The LED of a sealed cap lamp gives off about 0.8 W of heat on a 20 mm star. This part carries the star and passes the heat to the air inside the lamp cup.

Datum: the star's back face, on the lamp's axis.
- Two posts, 4.6 mm across, end in this plane 13.5 mm left and right; 2.2 mm screws go into them from behind.
- The mirror in front has an outside radius of 10.3 mm at 3.8 mm forward and 20.2 mm at 19.7 mm forward.
- The cup's inside radius is 26.9 mm at 17 mm forward, 24.1 mm at 8 mm forward and about 19.7 mm at the datum.
- The part goes in from the front with the mirror, through a bore of 54.4 mm.

100,000 are needed each year.

By itself the star's back offers 3.1 cm², which at 10 W/m²K would run 250 K above the air. What is needed is area in the space between mirror and cup.

I use 1 mm sheet of aluminium 5052, which conducts well and bends without cracking. A flat middle carries the star. Two wings, 22 mm wide with 22 mm straight runs, fold forward by 62° and follow the gap round the mirror. Both faces of the wings and the back of the plate make about 25 cm², for a rise of some 32 K, still to be tested.

The wing tips stand about 2.6 mm off the mirror, and their rounded corners add to the clearance in the bore. Two lugs 8 mm wide reach 17 mm out to the posts, with 2.5 mm holes for the screws.

A progressive die makes it with two simple bends.

CAD program (OpenSCAD, mm):

```openscad
// Heat spreader.

$fn = 96;

POST_X = 13.5;
SPREADER_T = 1;
SPREADER_HALF = 12;
WING_W = 22;
WING_L = 22;
WING_ANGLE = 62;
LUG_W = 8;
LUG_X = 17;
LUG_ROUND = 1.5;
CLEAR_D = 2.5;

BEND_STEPS = 24;
eps = 0.01;

function polar(radius, angle) = radius * [cos(angle), sin(angle)];

// The point of the bend at that radius, after turning that far down from the flat.
function on_bend(radius, turned) =
    [SPREADER_HALF, -SPREADER_T] + polar(radius, 90 - turned);

// One half of the bent strip, with an inside bend radius of SPREADER_T
module half() {
    difference() {
        rotate([90, 0, 90])
            linear_extrude(WING_W, center = true)
                polygon(concat(
                    [[-eps, SPREADER_T]],
                    [for (i = [0 : BEND_STEPS])
                        on_bend(2 * SPREADER_T, WING_ANGLE * i / BEND_STEPS)],
                    [for (r = [2 * SPREADER_T, SPREADER_T])
                        on_bend(r, WING_ANGLE) + polar(WING_L, -WING_ANGLE)],
                    [for (i = [0 : BEND_STEPS])
                        on_bend(SPREADER_T, WING_ANGLE * (1 - i / BEND_STEPS))],
                    [[-eps, 0]]
                ));

        // Rounded corners at the end of the wing
        translate([0, SPREADER_HALF, -SPREADER_T])
            rotate([-WING_ANGLE, 0, 0])
                for (side = [0, 1])
                    mirror([side, 0, 0])
                        translate([WING_W / 2 - LUG_ROUND, WING_L - LUG_ROUND, SPREADER_T - eps])
                            linear_extrude(SPREADER_T + 2 * eps)
                                difference() {
                                    square(LUG_ROUND + eps);
                                    circle(r = LUG_ROUND);
                                }
    }
}

// Lugs with the screw holes
module lugs() {
    linear_extrude(SPREADER_T)
        difference() {
            offset(r = LUG_ROUND)
                square([2 * (LUG_X - LUG_ROUND), LUG_W - 2 * LUG_ROUND], center = true);
            for (x = [-POST_X, POST_X])
                translate([x, 0])
                    circle(d = CLEAR_D);
        }
}

union() {
    half();
    mirror([0, 1, 0]) half();
    lugs();
}
```
